In a three-stage spur reduction, this shaft takes torque from a wheel and passes it to the last stage. Each robot has two such reductions, so plan for 800 a year.

Datum is the outer end of the first bearing. Both bearings are tapered, 20 x 42 x 15 mm: the first from 0 to 15, the second from 67.5 to 82.5, with a 0.5 mm shim before it. The output wheel, module 3 with 80 teeth, lies from 17 to 45 mm at 145.5 mm between centres. The driving wheel is 18 mm wide, with a 42 mm bore and a 12 mm keyway, and sits from 47 to 65 mm. Torque reaches 484 Nm in both directions, and the bearings take up to 14 kN. The centres are fixed; the mesh can't be set. Everything runs in oil.

The centre distance leaves 17 teeth for the pinion, with a root circle of only 43.5 mm. A separate pinion would have little rim left round a bore, so teeth and shaft are one piece of 16MnCr5, hobbed, case-hardened and ground.

The pinion is 31 mm wide and overlaps the wheel at both sides, so the full 28 mm always carries. The wheel's seat of 42 mm lies just under the root circle; hob and grinding wheel run out over it, and the pinion's end is the shoulder.

The seat is 0.07 mm over size. Shrunk on, the wheel holds about 700 Nm by friction, against 484. The key in its 5 mm deep seat is a reserve.

Next to the first bearing the 20 mm journal bends with 14 kN x 7.5 mm = 105 Nm, or 134 MPa. Collars of 26 mm back the first bearing and the shim.

The part in CadQuery (millimetres):

```python
"""Slow shaft. The datum, the outer end of the first bearing, is at z = 6; the second bearing lies toward +z."""

from math import acos, cos, degrees, pi, radians, sin, tan
import cadquery as cq

LEAD_IN = 0.8
SHRUNK = 0.07
K5 = 0.012
SHIM = 0.5
SLOW_PINION = (3, 17, 22, 53)  # module, teeth, start, end; start, end: heights over z = 0
SLOW_WHEEL = (53, 71)  # start, end
CASE_RIM = 73
SHAFT_END = 6
SLOW_SEAT = 42
SHAFT_COLLAR = 26
SLOW_KEY = (12, 16, 5)  # wide, long, sunk; DIN 6885, tight in a P9 seat; drawn at the nominal width
HUB_SHOULDER = 21
SHAFT_BEARING = (20, 42, 15)


def polar(radius, angle):
    return radius * cos(radians(angle)), radius * sin(radians(angle))


def teeth(module, count, start, end, thinned=0.04):
    """A 20 degree involute gear, with a tooth on its x axis."""
    pitch = module * count / 2
    base, tip, root = pitch * cos(radians(20)), pitch + module, pitch - 1.25 * module
    middle = base + 0.45 * (tip - base)

    def half(r):
        roll = [tan(a) - a for a in (radians(20), acos(base / r))]
        return degrees((pi * module / 2 - thinned) / (2 * pitch) + roll[0] - roll[1])

    step = 360 / count
    profile = cq.Workplane("XY", origin=(0, 0, start)).moveTo(*polar(root, half(base) - step))
    for k in range(count):
        at = k * step
        profile = (
            profile.lineTo(*polar(root, at - half(base)))
            .lineTo(*polar(base, at - half(base)))
            .threePointArc(polar(middle, at - half(middle)), polar(tip, at - half(tip)))
            .lineTo(*polar(tip, at + half(tip)))
            .threePointArc(polar(middle, at + half(middle)), polar(base, at + half(base)))
            .lineTo(*polar(root, at + half(base)))
        )
    return profile.close().extrude(end - start)


JOURNALS = (
    (SHAFT_BEARING[0] + K5, SHAFT_END, HUB_SHOULDER),
    (SHAFT_BEARING[0] + K5, CASE_RIM, CASE_RIM + SHIM + SHAFT_BEARING[2]),
)
# diameter, from, to
SLOW_LANDS = (
    (SHAFT_COLLAR, HUB_SHOULDER, SLOW_PINION[2]),
    (SLOW_SEAT + SHRUNK, *SLOW_WHEEL),
    (SHAFT_COLLAR, SLOW_WHEEL[1], CASE_RIM),
    *JOURNALS,
)


def keyseat(seat, wheel, key):
    """Its floor has x along the shaft. Past a key's square end it runs out of the seat."""
    wide, long, sunk = key
    runout = 2 + wide / 2
    floor = cq.Plane((seat / 2 - sunk, 0, (sum(wheel) + runout) / 2), (0, 0, 1), (1, 0, 0))
    return cq.Workplane(floor).slot2D(long + runout, wide).extrude(sunk + 1)


shaft = teeth(*SLOW_PINION)
for d, start, end in SLOW_LANDS:
    shaft = shaft.union(cq.Workplane("XY", origin=(0, 0, start)).circle(d / 2).extrude(end - start))

result = (
    shaft.faces("<Z or >Z")
    .edges()
    .chamfer(LEAD_IN)
    .cut(keyseat(SLOW_SEAT, SLOW_WHEEL, SLOW_KEY))
)
```
